This is the rear half of a side wall for the track frames of a 240 t seabed crawler, and four are needed a year. Measured rearward (x) and up from the ground (z), it butts on the front half at x 2200, where that spans z 115 to 800. At x 4970 the final drive's plate meets the inner walls. A floor between the walls lies at z 460 and carries five rollers, with axles at z 310 and x 2470, 3015, 3550, 4030 and 4490. The chassis rests on a pad 720 long at x 3450, z 800. Lips on the track shoes pass below at z 107.

In the worst case 590 kN comes up through the last two rollers, shared by two walls, and the drive twists an inner wall with 220 kN·m in its own plane. Rock cuttings fall in among the rollers, under sea water.

The wall is a deep beam behind the chassis pad, so I flame-cut it from 76 mm S355 plate, 2,770 long and 685 high, and weld it in. Its lower edge at z 115 stays 8 mm over the shoes' lips.

Below the floor a closed wall would pack cuttings round the rollers. Each roller therefore gets a window 185 high, with corners of 25. The first three are 400 wide and the last two 350, where the rollers stand closer, which leaves at least 105 mm of plate between windows.

Above the windows 432 mm of depth remains. Counting that alone, the section modulus is 76 × 432² / 6 = 2.4 million mm³. The roller load, about 0.45 m behind the pad, bends it with 56 MPa, and the drive's torque adds 93 in an inner wall. That leaves ample margin for the welds.

CAD program (build123d, mm):

```python
"""Track side rear, drawn flat: x runs rearward, y is the height above the ground, and z the thickness."""

from build123d import *

T76 = 76.2
ROLLERS_X = (90, 500, 925, 1385, 1925, 2470, 3015, 3550, 4030, 4490)
FRAME_BOTTOM = 115
FRAME_TOP = 800
FRAME_SEAM = 2200
FRAME_END = 4970
WINDOW_Z = 275
WINDOW_H = 185


def outline(*corners, mode=Mode.ADD):
    """A closed outline. A third number rounds that corner."""
    face = Face(Wire.make_polygon([c[:2] for c in corners]))
    for x, y, radius in (c for c in corners if len(c) == 3):
        face = face.fillet_2d(radius, [face.vertices().sort_by_distance((x, y, 0))[0]])
    add(face if face.normal_at().Z > 0 else -face, mode=mode)


def panel(x0, x1, y0, y1, radius=0):
    outline(*[(x, y, radius) if radius else (x, y) for x, y in ((x0, y0), (x1, y0), (x1, y1), (x0, y1))])


def window(x, y, width, height, radius):
    with Locations((x, y)):
        RectangleRounded(width, height, radius, mode=Mode.SUBTRACT)


with BuildPart() as part:
    with BuildSketch():
        panel(FRAME_SEAM, FRAME_END, FRAME_BOTTOM, FRAME_TOP)
        for x in ROLLERS_X[5:]:
            window(x, WINDOW_Z, 400 if x < 4000 else 350, WINDOW_H, 25)
    extrude(amount=T76)

result = part.part
```
